In the drain filter of a steam autoclave, two loose mesh discs, 12.8 mm across and 1 mm thick each, must be held in place yet come out for cleaning with an ordinary tool. They lie at the bottom of a recess in the filter's body: counted from its open end, the recess has an M14 x 1 thread for 8 mm, then a plain 13 mm bore for 2 mm, and ends on a shoulder round a 10 mm hole. Steam at 134 °C, air and water flow through the discs toward the open end and on into an elbow of 6.5 mm bore, a blocked mesh would push with up to 0.28 MPa x π x 6.5² = 37 N, nothing may stand out of the recess, and 300 are needed a year.

One hexagonal hole does two jobs: it lets the flow through and takes the key. At 8 mm across flats its area is 55 mm², against 33 mm² in the elbow that follows, so the ring does not throttle the drain. A screwdriver slot would need a second cut beside a flow hole.

The ring is turned from 304 bar, which stands steam and condensate, threaded M14 x 1 outside, bored 8 mm and broached. At the hexagon's corners nearly 1.8 mm of wall is left under the thread.

It is 6 mm long. Screwed down on the discs it ends 2 mm inside the recess, so it cannot foul anything below. That gives six turns of thread, ample for 37 N.

CAD program (CadQuery, mm):

```python
"""Filter ring."""

import math

import cadquery as cq

RING_TAP = (14, 8, 13, 10)
RING_T = 6
RING_KEY = 8

result = (
    cq.Workplane("XY")
    .circle(RING_TAP[0] / 2)
    .polygon(6, RING_KEY / math.cos(math.pi / 6))
    .extrude(RING_T)
)
```
